One arm joins the two bodies of an 18 kg robotic mower, and a person also carries the whole machine by it with one hand; x runs forward from the front axle, y left, z up from the lawn. In front it stands on M6 bolts at (-162, ±80) and (-108, ±80), z 236; at the back a steering spindle with a 65 mm flange meets it from below at x -490, z 221.5, with a 26 mm pilot, an 8 mm pin 25.5 mm ahead of the axis and four M5 bolts on a 40 mm circle, and an antenna mast is screwed on top at (-532, ±14) and (-516, ±34), z 228. A 2.4 mm plastic cover is let into its top, with 4.2 mm tapping screws from below into bosses that end at (-392, ±30), z 274 and (-280, ±36), z 276; a second cover closes it from below, with the same screws at (-410, ±48) and (-305, ±51), against z 261.5. A 7 mm and a 4 mm cable run along it, the rear fenders swing below z 255 between x -430 and -270, and the rear wheels can load it with about 45 Nm of bending; outdoors, 8,000 a year.

A shape with a fork, a seat, a handle and a cable channel in one piece suits pressure die casting in A380, painted against weather. The arm is a channel with 3.5 mm walls, 3 mm under the top cover, open below so that the core draws out and the cables go in. About 30 mm deep and 145 mm wide, it has a section modulus of about 1,600 mm³ and sees roughly 45,000 / 1,600 = 28 MPa. Its lower edge is at z 257 above the fenders, and drops lower only towards the spindle, at the hand opening and at the feet. At x -430 it is already down to z 253, but only the fenders' inner slopes pass there, below z 240.

The seat is a 6 mm thick pad, with cored holes for pilot, pin and bolts.

In front the arm forks round a hand opening 126 mm wide. At its rear edge a bar, 104 mm wide, is cast in, and the fingers curl up behind it. Its 4 mm wall is 20 mm high: 180 N over 96 mm gives 180 x 96/8 / 267 = 8 MPa. Gussets tie the feet to the fork. This is the most loaded place: at z 257 each foot hangs on a strip of 23 x 3.6 mm and a gusset of 14 x 3.7 mm behind it, together about 270 mm³. Half of the 45 Nm gives 22,500 / 270 = 83 MPa, about half of A380's yield strength of 160 MPa.

CAD program (FreeCAD, mm):

```python
"""Link arm."""

import math

import FreeCAD as App
import Part
from FreeCAD import Vector

STEER_X = -490  # rear axle and steering axis
COVER_WALL = 2.4
SEAM = 0.5  # gap between two outer panels
DRAFT = 1
FREE_M = 4.6


def tan(degrees):
    return math.tan(math.radians(degrees))


def polar(r, angle, x=0, y=0):
    return x + r * math.cos(math.radians(angle)), y + r * math.sin(math.radians(angle))


def both(points):
    """The points and their mirror images in the middle plane; of half an outline, the whole."""
    return [*points, *((p[0], -p[1], *p[2:]) for p in reversed(points))]


def sunk(net, depth, closed):
    """The control net of a surface, moved inward by depth. Its end rings stay flat: they move in if closed, or else out."""
    rows, n, moved = len(net), len(net[0]), []
    facing = [[(net[i + 1][(j + 1) % n] - net[i][j]).cross(net[i][(j + 1) % n] - net[i + 1][j]).normalize() for j in range(n)] for i in range(rows - 1)]
    middle = sum(net[1], Vector()) / n
    inward = 1 if sum(f.dot(middle - p) for f, p in zip(facing[0], net[1])) > 0 else -1
    for i, ring in enumerate(net):
        moved.append([])
        for j, p in enumerate(ring):
            near = [facing[k][m] * inward for k in (i - 1, i) if 0 <= k < rows - 1 for m in (j - 1, j)]
            way = sum(near, Vector()).normalize()
            moved[i].append(p + way * (depth / math.sqrt(sum(way.dot(f) for f in near) / len(near))))
    for i, shut in ((0, closed[0]), (-1, closed[1])):
        axis = sum((a.cross(b) for a, b in zip(net[i], net[i][1:] + net[i][:1])), Vector()).normalize()
        axis = axis * math.copysign(1, axis.dot(sum(net[-1 - i], Vector()) - sum(net[i], Vector())))
        level = axis.dot(net[i][0]) + (depth if shut else -depth)
        moved[i] = [p + axis * (level - axis.dot(p)) for p in moved[i]]
    return moved


def bezier_edge(poles):
    curve = Part.BezierCurve()
    curve.setPoles(poles)
    return curve.toShape()


def bezier_face(poles):
    surface = Part.BezierSurface()
    surface.increase(2, 2)
    for i, row in enumerate(poles, 1):
        for j, p in enumerate(row, 1):
            surface.setPole(i, j, p)
    return surface.toShape()


def skin(form, depth=0):
    """A smooth, symmetric body, or the room inside it at a depth. form: (ribs, softness of each rib, softness of each ring, closed ends).
    A rib is a line of control points on the left half; equal places on all ribs make a ring. A small softness gives a crease."""
    ribs, round_soft, along_soft, closed = form
    net = [[Vector(*p) for p in both(ring)] for ring in zip(*ribs)]
    net = sunk(net, depth, closed) if depth else net
    round_soft, along_soft = (*round_soft, *round_soft[::-1]), (0, *along_soft, 0)

    def span(points, soft, k):
        mix = lambda m: (points[k] * soft[m] + points[m] * soft[k]) / (soft[k] + soft[m])
        return [mix(k - 1), points[k], mix((k + 1) % len(points))]

    arcs = [[span(ring, round_soft, j) for j in range(len(round_soft))] for ring in net]
    faces = [bezier_face([span([ring[j][m] for ring in arcs], along_soft, i) for m in range(3)])
             for i in range(1, len(net) - 1) for j in range(len(round_soft))]
    ends = [Part.Face(Part.Wire([bezier_edge(arc) for arc in ring])) for ring in (arcs[0], arcs[-1])]
    return Part.Solid(Part.Shell(faces + ends))


def outline(points, grow=0):
    """Corners (u, v) or (u, v, radius) of a rounded polygon, moved outward by grow."""
    corners = [Vector(p[0], p[1], 0) for p in points]
    turn = math.copysign(1, sum(a.cross(b).z for a, b in zip(corners, corners[1:] + corners[:1])))
    grown = []
    for k, p in enumerate(points):
        a, b = (corners[k] - corners[k - 1]).normalize(), (corners[(k + 1) % len(points)] - corners[k]).normalize()
        c = corners[k] + Vector(a.y + b.y, -a.x - b.x, 0) * (turn * grow / (1 + a.dot(b)))
        r = p[2] if len(p) > 2 else 0
        grown.append((c.x, c.y, r and max(r + grow * math.copysign(1, a.cross(b).z * turn), 0.3)))
    return grown


def wire(points, grow=0):
    """A rounded polygon. A radius too large for its corner runs to the middle of the shorter side."""
    points, ends, edges = outline(points, grow), [], []
    for k, (u, v, r) in enumerate(points):
        c = Vector(u, v, 0)
        a, b = (Vector(*points[m % len(points)][:2], 0) - c for m in (k - 1, k + 1))
        half = a.getAngle(b) / 2
        r = min(r, 0.48 * min(a.Length, b.Length) * math.tan(half))
        a, b = a.normalize(), b.normalize()
        ends.append((c + a * (r / math.tan(half)), c + (a + b).normalize() * (r / math.sin(half) - r), c + b * (r / math.tan(half))) if r else (c, None, c))
    for (a, m, b), after in zip(ends, ends[1:] + ends[:1]):
        if m is not None:
            edges.append(Part.Arc(a, m, b).toShape())
        edges.append(Part.LineSegment(b, after[0]).toShape())
    return Part.Wire(edges)


def prism(points, start, end, plane=App.Placement(), grow=0, draft=0):
    """A rounded polygon on a plane, extruded from start to end along its normal; with draft it narrows toward end."""
    first = wire(points, grow)
    first.Placement = plane * App.Placement(Vector(0, 0, start), App.Rotation())
    if not draft:
        return Part.Face(first).extrude(plane.Rotation.multVec(Vector(0, 0, end - start)))
    last = wire(points, grow - abs(end - start) * tan(draft))
    last.Placement = plane * App.Placement(Vector(0, 0, end), App.Rotation())
    return Part.makeLoft([first, last], True, True)


def rect(u0, u1, v0, v1, r=0):
    return [(u0, v0, r), (u1, v0, r), (u1, v1, r), (u0, v1, r)]


def block(x0, x1, y0, y1, z0, z1, r=0, draft=0):
    return prism(rect(x0, x1, y0, y1, r), z0, z1, draft=draft)


def pin(x, y, start, end, d, draft=DRAFT):
    """A round boss or core pin, d across at start, that narrows toward end."""
    length = abs(end - start)
    base, way = Vector(x, y, start), Vector(0, 0, 1 if end > start else -1)
    if draft:
        return Part.makeCone(d / 2, d / 2 - length * tan(draft), length, base, way)
    return Part.makeCylinder(d / 2, length, base, way)


def pair(shape):
    return [shape, shape.mirror(Vector(0, 0, 0), Vector(0, 1, 0))]


def boss(x, y, start, end, d, draft=DRAFT):
    """The same, given by its size at the free end."""
    return pin(x, y, start, end, d + 2 * abs(end - start) * tan(draft), draft)


SIDE = App.Placement(Vector(0, 0, 0), App.Rotation(Vector(1, 0, 0), 90))  # sketches in x, z; offsets run to the right
ARM_FORM = ((
    ((-561, 5, 227), (-556, 14, 228), (-540, 22, 228), (-516, 26, 228), (-494, 28, 228), (-454, 28, 281), (-400, 28, 289), (-330, 28, 291), (-250, 32, 292), (-205, 40, 291), (-176, 42, 289)),
    ((-561, 12, 227), (-555, 30, 228), (-539, 47, 228), (-516, 60, 228), (-494, 64, 228), (-456, 55, 279), (-400, 54, 287), (-330, 58, 289), (-250, 74, 290), (-205, 96, 288), (-176, 100, 287)),
    ((-561, 17, 224), (-556, 36, 225), (-540, 55, 225), (-516, 68, 225), (-490, 72, 225), (-447, 70, 267), (-400, 69, 270), (-330, 73, 270), (-250, 88, 270), (-205, 109, 270), (-176, 112, 270)),
    ((-561, 26, 200), (-557, 40, 200), (-541, 58, 200), (-516, 70, 200), (-490, 74, 200), (-447, 75, 200), (-400, 74, 200), (-330, 77, 200), (-250, 92, 200), (-205, 113, 200), (-176, 116, 200)),
), (6, 1, 1, 0.1), (2, 2, 2, 1, 1.5, 3, 3, 3, 2), (True, False))
SINK = COVER_WALL + 0.4
WELL_FLOOR = 2.5


def well(x, y, floor, d, top=300):
    """A drafted pocket sunk from above, d across at its floor."""
    return boss(x, y, top, floor, d, 1)


def shell_seats(cover_screws, free=FREE_M):
    """Wells in a shell for its cover's bosses: their walls, and their hollows."""
    walls, hollows = [], []
    for x, y, z in cover_screws:
        walls.append(well(x, y, z - WELL_FLOOR, 13.4))
        hollows += [well(x, y, z, 9.4), pin(x, y, z + 1, z - 4, free + 0.1, 0.5)]
    return walls, hollows


ARM_WALL, ARM_EDGE, SEAT_TOP, SEAT_PAD = 3.5, 257, 228, 221.5
ARM_HEM = [(-600, 150), (-600, 220), (-457, 220), (-434, 253, 14), (-400, ARM_EDGE, 200), (-150, ARM_EDGE), (-150, 150)]
HAND_HOLE = rect(-250, -150, -63, 63, 8)
ARM_FRONT, FOOT_Z, FOOT_Y = -176, 236, 80
ARM_BOLTS = both([(-162, FOOT_Y), (-108, FOOT_Y)])
SPINDLE_BOLTS = [polar(20, 45 + 90 * k, STEER_X) for k in range(4)]
NECK_SCREWS = both([(-532, 14), (-516, 34)])
GRIP_COVER = both([(-225, 61), (-330, 50, 300), (-416, 46, 8)])
GRIP_SCREWS = both([(-392, 30, 274), (-280, 36, 276)])
BELLY_SCREWS, BELLY_Z, BELLY_WELL = both([(-410, 48), (-305, 51)]), 257.5, 4  # the heads are sunk, clear of the rear fenders
SPINDLE_PILOT, STOP_PIN_R, STOP_PIN = 26, 25.5, 8  # pilot and pin locate and clock the spindle
ARM_RIBS = (-365, -325)
GRIP_LOW, GRIP_TOP, GRIP_HALF, GRIP_WALL = 267, 287, 52, 4
GRIP_BAR = [(-252, GRIP_LOW), (-252, GRIP_TOP), (-239.2, GRIP_TOP, 7), (-237.8, GRIP_LOW + 2.5), (-234.6, GRIP_LOW + 2.5), (-234.8, GRIP_LOW, 2)]
FINGER_ROOM = [(-260, 260), (-260, GRIP_TOP - GRIP_WALL), (-243, GRIP_TOP - GRIP_WALL, 2), (-242, GRIP_LOW, 2.5), (-230, GRIP_LOW), (-230, 260)]


def grip_span(section, half, draft):
    """A section drawn out across the grip, with drafted ends."""
    return prism(section, -half - 1, half + 1, SIDE).common(block(-270, -220, -half, half, GRIP_LOW - 1, GRIP_TOP + 1, draft=draft))


walls, hollows = shell_seats(GRIP_SCREWS)
foot, sole = (rect(ARM_FRONT - back, -96, FOOT_Y - 10, FOOT_Y + 13, r) for back, r in ((4.4, 2), (2.5, 5)))
gusset = [(-206, 287), (-204, 270), (ARM_FRONT - 5, FOOT_Z + 3), (ARM_FRONT - 2.5, FOOT_Z + 3), (ARM_FRONT - 3, 286)]
keel = prism([(-256, 260), (-250, 249), (-232, 243), (-190, 243), (-184, 260)], -69, 69, SIDE)
face = lambda depth, lean: prism([(ARM_FRONT - 1 - depth - lean, 300), (ARM_FRONT - 1 - depth + lean, 230), (-150, 230), (-150, 300)], -130, 130, SIDE)

room = skin(ARM_FORM, ARM_WALL)
room = room.cut(prism(GRIP_COVER, 300, 270, grow=4, draft=2).cut(skin(ARM_FORM, SINK + 3)))
room = room.cut([prism(HAND_HOLE, 300, 230, grow=4.5, draft=1.5), face(4, 1), *walls, boss(STEER_X, 0, 290, SEAT_PAD, 68, 1.5), *(boss(x, y, 226, 217, 9, 3) for x, y in NECK_SCREWS),
                 *(boss(x, y, 295, BELLY_Z + BELLY_WELL, 9, 2) for x, y in BELLY_SCREWS), *(prism(rect(x - 1.8, x + 1.8, -90, 90), 295, 274, draft=2) for x in ARM_RIBS)])

leg = prism(foot, ARM_EDGE, FOOT_Z, draft=2)
leg = leg.cut([prism(sole, 270, FOOT_Z + 4, grow=-2.8, draft=1.5), prism([(-156, ARM_EDGE + 1), (-90, 246), (-90, 270), (-156, 270)], -130, 130, SIDE),
               *(pin(x, y, FOOT_Z + 5, FOOT_Z - 1, 7, 3) for x, y in ARM_BOLTS[:2])])
leg = leg.fuse(prism(rect(-212, -170, FOOT_Y - 1.2, FOOT_Y + 4.2), 290, FOOT_Z, draft=1.5).common(prism(gusset, -130, 130, SIDE)))

arm = skin(ARM_FORM)
arm = arm.cut(prism(GRIP_COVER, 300, 270, grow=SEAM, draft=2).cut(skin(ARM_FORM, SINK)))
arm = arm.cut([prism(HAND_HOLE, 300, 230, grow=0.5, draft=1.5), face(0, 1), *hollows, boss(STEER_X, 0, 290, SEAT_TOP - 0.5, 60, 1.5), prism(rect(STEER_X + 22, STEER_X + 36, -9, 9, 1), 233, 290, draft=-5)])
arm = arm.cut(room)
arm = arm.cut(prism(ARM_HEM, -150, 150, SIDE).cut([keel, pin(STEER_X, 0, 210, 290, 76, 0), *(pin(x, y, 210, 230, 14, 0) for x, y in NECK_SCREWS)]))
arm = arm.fuse(pair(leg))
arm = arm.fuse(grip_span(GRIP_BAR, GRIP_HALF, 1.5))
arm = arm.cut([block(-262, -243, -GRIP_HALF - 2, GRIP_HALF + 2, 240, GRIP_LOW, draft=3), grip_span(FINGER_ROOM, GRIP_HALF - GRIP_WALL, 3)])
arm = arm.cut([pin(STEER_X, 0, 229, 220, SPINDLE_PILOT + 1, 3), pin(STEER_X + STOP_PIN_R, 0, 220, 229, STOP_PIN + 0.5, 1.5), *(pin(x, y, 229, 220, 6.2, 3) for x, y in SPINDLE_BOLTS), *(pin(x, y, 229, 216, 3.8, 1.5) for x, y in NECK_SCREWS),
               *(pin(x, y, BELLY_Z, BELLY_Z + BELLY_WELL + 12, 3.9, 1.5) for x, y in BELLY_SCREWS)])

result = arm.removeSplitter()
Part.show(result)
```
